Control rods in an indoor model aeroplane need a hook at each end that turns in a lever's hole. Datum: the hole's axis.
- Holes: 0.9 mm in a plate countersunk to 0.85 mm of bore, or 1.0 mm in a servo arm 1.2 mm thick.
- The rod is a 2 mm tube at 5° to the lever's plane. It stops 7.5 mm short of the hole's axis.
- A sleeve, 30 mm long, surrounds the rod's last stretch and has room for the hook's tail beside the tube.
- The tail must slide there during setting-up, to trim the rod's length.
- Load: 3.1 N, push and pull.
- The hook must not work out in flight.
- The workshop needs 120 a year.

A Z-bend in 0.8 mm stainless spring wire needs no clip or screw. It fits the smaller hole with 0.1 mm play.

The pin has 2 mm of straight wire, enough for the 1.2 mm arm. The bends have a centreline radius of 1.6 mm, so they can be threaded through. A 2.5 mm toe beyond the first bend keeps the hook in. The second bend turns 85° instead of 90°, which lines the shank up with the rod.

The shank is 32 mm long and overlaps the tube by about 26 mm, leaving length to slide for trimming. The load acts about 2.5 mm off the shank, so the bending stress is 3.1 × 2.5 / 0.050 = 155 MPa, low for spring wire. Tumbling takes the burrs off the cropped ends.

The model, in FreeCAD:

```python
"""Rod end. A Z-bend: the pin lies on the y axis, the shank leaves toward +x."""

import math

import FreeCAD as App
import Part
from FreeCAD import Vector

WIRE_D, WIRE_R, WIRE_PIN, WIRE_TOE, WIRE_SHANK = 0.8, 1.6, 2, 2.5, 32
ROD_SPLAY = 5  # of a rod to the plane of its arm; the left rod runs a degree less, within the play of its holes


def polar(start, length, angle):
    a = math.radians(angle)
    return start + Vector(length * math.cos(a), length * math.sin(a), 0)


toe_start = Vector(-WIRE_R - WIRE_TOE, -WIRE_PIN / 2 - WIRE_R, 0)
toe_end = Vector(-WIRE_R, -WIRE_PIN / 2 - WIRE_R, 0)
pin_start = Vector(0, -WIRE_PIN / 2, 0)
pin_end = Vector(0, WIRE_PIN / 2, 0)
heel_centre = Vector(-WIRE_R, -WIRE_PIN / 2, 0)
knee_centre = Vector(WIRE_R, WIRE_PIN / 2, 0)
knee_end = polar(knee_centre, WIRE_R, 90 + ROD_SPLAY)

toe = Part.LineSegment(toe_start, toe_end)
heel = Part.Arc(toe_end, polar(heel_centre, WIRE_R, -45), pin_start)
pin = Part.LineSegment(pin_start, pin_end)
knee = Part.Arc(pin_end, polar(knee_centre, WIRE_R, 135 + ROD_SPLAY / 2), knee_end)
shank = Part.LineSegment(knee_end, polar(knee_end, WIRE_SHANK, ROD_SPLAY))
path = Part.Wire([curve.toShape() for curve in (toe, heel, pin, knee, shank)])

profile = Part.Wire([Part.makeCircle(WIRE_D / 2, toe_start, Vector(1, 0, 0))])
end = path.makePipeShell([profile], True, False)

result = end
Part.show(result)
```
